Six panes, each 210 x 260 x 3 mm, fill a bookcase door 22 mm thick, and this bar stands between the two columns of glass. It spans 798 mm between the rails, whose rear halves have sockets 6.2 mm wide and 6.1 deep, open at the back. Two level bars, also 6 mm wide behind, cross it 134 mm above and below its middle, and the three have to lie flush at the front. The panes are bedded from behind, with 1 mm of play all round, and a cloth may press with 20 N while the glass is cleaned. With two doors on each bookcase, 80 are made a year.

Little wood should show between the panes, so the bar has a T section: a 6 mm rib through the full thickness, with a moulded lip 6 mm wide on each side of the front half. With 1 mm of play, each pane still laps its lip by 5 mm. I make it of straight-grained cherry, rebated behind first and then held by its rib to be moulded.

The rear half of the rib runs on 6 mm at each end, with rounded tips, and drops into the rails' sockets from the back. At the two crossings the rear half is cut away, so the level bars can be laid in after it. That leaves 6 x 11 mm. Even without help from the level bars, 20 N right at a crossing, with 804 mm between the middles of the sockets, gives 20 x 268 x 536 / 804 = 3,573 Nmm there, on 121 mm³: 30 MPa, about a third of cherry's strength.

The model, in CadQuery:

```python
"""Upright bar, lying along x with its middle at x = 0 and its back at z = 0."""

import cadquery as cq

FIT = 0.1  # play on each side of a glued joint
BOARD = 22
DOOR_H = 922
TOP_RAIL = 44
BOTTOM_RAIL = 80
BAR, STICK, QUIRK, OVOLO, MITRE_GAP = 6, 6, 1.5, 5, 0.2
OPEN_H = DOOR_H - TOP_RAIL - BOTTOM_RAIL
LIGHT_H = (OPEN_H - 2 * BAR) / 3
LIGHT_YS = [k * (LIGHT_H + BAR) for k in (-1, 0, 1)]
BAR_YS = [k * (LIGHT_H + BAR) / 2 for k in (-1, 1)]
HALF = BOARD / 2


def sticking(length):
    """A moulded lip that holds a pane: along x, toward +y, mitred at both ends."""
    end = length / 2 - MITRE_GAP
    return (
        cq.Workplane("XY", origin=(0, 0, HALF))
        .polyline([(-end, 0), (end, 0), (end - STICK, STICK), (STICK - end, STICK)])
        .close()
        .extrude(HALF - QUIRK)
        .faces(">Z")
        .edges(">Y")
        .fillet(OVOLO)
    )


length = OPEN_H

upper = cq.Workplane("XY", origin=(0, 0, HALF)).box(
    length - 2 * FIT, BAR, HALF, centered=(True, True, False)
)
bar = (
    cq.Workplane("XY")
    .box(length + 2 * STICK, BAR, HALF, centered=(True, True, False))
    .edges("|Z")
    .fillet(BAR / 2 - FIT)
    .union(upper)
)

lip = sticking(LIGHT_H).translate((0, BAR / 2, 0))
for turn in 0, 180:
    for x in LIGHT_YS:
        bar = bar.union(lip.rotate((0, 0, 0), (0, 0, 1), turn).translate((x, 0, 0)))

halvings = (
    cq.Workplane("XY")
    .pushPoints([(x, 0) for x in BAR_YS])
    .rect(BAR + 2 * FIT, BAR)
    .extrude(HALF)
)

result = bar.cut(halvings)
```
